A wet tyre turns beside the battery of our indoor robot. Keep its spray off the electrics, and carry a motor driver board above it. x runs to the robot's right from its centre line, y rearward from mid-base, z up from the floor.

- Floor plate: top at z = 109, open for the tyre from x = 79 outward, y = −99 to 83; it can be drilled. Screw heads stand on it at x = 96, y = −114 and 98.
- Tyre: x = 123 to 171; in its swing it reaches z = 179, y = −97 and 81.
- Suspension parts: x = 75 outward, up to z = 180.
- Swing arm: leaves forward at x = 105 to 113, up to z = 149.
- Battery: side at x = 64; its bracket, with screw heads, reaches x = 79, z = 113.
- Shell side: x = 181.
- Board: M3 points at x = 92.5 and 144, y = −33.5 and 77.5.
- Motor leads rise at x = 100, y = −62.
- Other electrics: power board, x up to 100, from y = 108 rearward, underside at z = 117; lidar, x up to 30, from y = −178 forward.

We build 300 a year.

Spray must be stopped above, ahead, behind and toward the battery. The shell already closes the outer side, so the housing stays open there, 2 mm short of it. I fold it from 1.5 mm aluminium, which can stay bare in the wet.

The roof's underside is at z = 184, 5 mm over the tyre at its highest. The end walls' inner faces are at y = −102.5 and 92.5. The wall toward the battery stands at x = 69 and ends at z = 114, just above the bracket's screw heads.

A window in the front wall, from x = 98 to 120 and up to z = 156, lets the swing arm through with 7 mm on each side. If it began at the battery wall, at x = 72, it would leave 40 mm of its width open beside the 8 mm arm; this one leaves 14 mm. Both feet are cut away from x = 72 to 120, and the end walls there up to z = 114, to clear the screw heads. The remaining feet take two M4 clinch nuts each, screwed from below. The roof has four holes for pressed-in M3 standoffs and a 25 mm hole for the leads' grommet.

The metal alone does not stop all the spray on any of the four sides: the arm leaves those 14 mm of the window open, the end walls stand 5 mm off the floor plate up to x = 120, the rear one 14 mm from the power board, each end wall leaves a 3 mm slit at the battery wall, the roof and the end walls leave 2 mm open along the shell, the battery wall ends 5 mm above the floor plate and 3.5 mm above the bracket, only 5 mm from the battery, and the leads, 5.5 and 4.5 mm thick, leave most of the grommet's 19 mm bore open.

So I bond 1.5 mm rubber sheet inside both end walls, from x = 69 to 130 and down to the floor plate: in front from z = 166, behind from z = 124. The front sheet is slit at x = 109, up to z = 156, and its lips are turned forward along the arm. Wedges of closed-cell foam, 8 mm wide and 7 mm high, are glued on the arm's upper and lower edges there before the housing goes on; they fill the gape that the square edges would leave between the lips. A strip of the same sheet is bonded along the battery wall, on the face toward the battery, from z = 124 down to the bracket and the floor plate; there it clears the bracket's screw heads. It runs 3 mm past the wall at each end, to meet the other sheets. Sealant closes the corner slits, and closed-cell foam packs the grommet round the leads. Strips of the same foam, 8 mm square, are bonded inside the shell; when it is lowered on, they come to lie on the roof's edge and against the end walls' outer faces, and close the 2 mm there.

The model, in CadQuery:

```python
"""Right wheel housing. It is drawn at positive x and then mirrored: in the result x runs to the robot's left, so the housing lies at negative x. z = 0 is the floor plate's top, 109 above the floor."""

import cadquery as cq

CLINCH = {3: (4.2, 6.3, 1.5), 4: (5.4, 7.9, 2), 5: (6.4, 8.7, 2), 6: (8.7, 11, 4)}  # self-clinching nuts: hole, body, height
STANDOFF_D = 4.2
SHELL_Z = 105
PLATE_T = 4
PLATE_Z = SHELL_Z + PLATE_T
HOUSING_T, HOUSING_X, HOUSING_Y, HOUSING_TOP, HOUSING_FOOT = 1.5, (69, 179), (-104, 94), 185.5, 20
HOUSING_SKIRT_Z, ARM_WINDOW_X, ARM_WINDOW_Z = 114, (98, 120), 156  # the arm passes at x = 105 to 113
HOUSING_SCREWS = [(x, y + e * 12) for x in (135, 165) for e, y in zip((-1, 1), HOUSING_Y)]
LEAD_AT = (100, -62)
GROMMET_HOLE = 25
DRIVER_AT = (128, 22)
DRIVER_HOLES = [(x, y) for x in (-55.5, 55.5) for y in (-16, 35.5)]


def holes(d, places, start, end):
    """Round holes along z, from start to end."""
    return cq.Workplane("XY", origin=(0, 0, start)).pushPoints(places).circle(d / 2).extrude(end - start)


def between(left, front, right, rear, height):
    """A block on the floor plate, given by its four sides and its height."""
    return cq.Workplane("XY", origin=(left, front, 0)).box(right - left, rear - front, height, centered=False)


def on_driver(side, x, y):
    """Where a point of a motor driver board lies in the robot."""
    return side * (DRIVER_AT[0] - y), DRIVER_AT[1] + side * x


(inner, outer), (front, rear), high, bend = HOUSING_X, HOUSING_Y, HOUSING_TOP - PLATE_Z, 2 * HOUSING_T
middle, half, skirt = (front + rear) / 2, (rear - front) / 2, HOUSING_SKIRT_Z - PLATE_Z

# hat section standing on its two feet
flank = [
    (half - HOUSING_T, high - HOUSING_T),
    (half - HOUSING_T, 0),
    (half + HOUSING_FOOT, 0),
    (half + HOUSING_FOOT, HOUSING_T),
    (half, HOUSING_T),
    (half, high),
]
inside_bends = cq.selectors.BoxSelector(
    (inner, front - 1, HOUSING_T / 2), (outer, rear + 1, high - HOUSING_T / 2)
)
all_bends = cq.selectors.BoxSelector((inner, front - 1, -1), (outer, rear + 1, high + 1))
hat = (
    cq.Workplane("YZ", origin=(inner + bend, middle, 0))
    .polyline(flank + [(-y, z) for y, z in reversed(flank)])
    .close()
    .extrude(outer - inner - bend)
    .edges("|X").edges(inside_bends).fillet(HOUSING_T)
    .edges("|X").edges(all_bends).edges(">Z or <Z").fillet(bend)
)

# side wall, folded down from the top
wall = (
    cq.Workplane("XZ", origin=(0, middle, 0))
    .polyline([
        (inner + 2 * bend, high),
        (inner, high),
        (inner, skirt),
        (inner + HOUSING_T, skirt),
        (inner + HOUSING_T, high - HOUSING_T),
        (inner + 2 * bend, high - HOUSING_T),
    ])
    .close()
    .extrude(half - bend - HOUSING_T, both=True)
    .edges("|Y")
    .edges(cq.selectors.NearestToPointSelector((inner + HOUSING_T, middle, high - HOUSING_T)))
    .fillet(HOUSING_T)
    .edges("|Y and <X and >Z").fillet(bend)
)

housing = (
    hat.union(wall)
    .cut(between(ARM_WINDOW_X[0], front - HOUSING_FOOT, ARM_WINDOW_X[1], front + bend, ARM_WINDOW_Z - PLATE_Z))
    # the feet make way for screw heads; rubber sheet, bonded inside, reaches on down to the floor plate
    .cut(between(inner + bend, front - HOUSING_FOOT, ARM_WINDOW_X[1], front + bend, skirt))
    .cut(between(inner + bend, rear - bend, ARM_WINDOW_X[1], rear + HOUSING_FOOT, skirt))
    .cut(holes(CLINCH[4][0], HOUSING_SCREWS, 0, HOUSING_T))
    .cut(holes(STANDOFF_D, [on_driver(1, *hole) for hole in DRIVER_HOLES], high - HOUSING_T, high))
    .cut(holes(GROMMET_HOLE, [LEAD_AT], high - HOUSING_T, high))
)

result = housing.mirror("YZ")
```
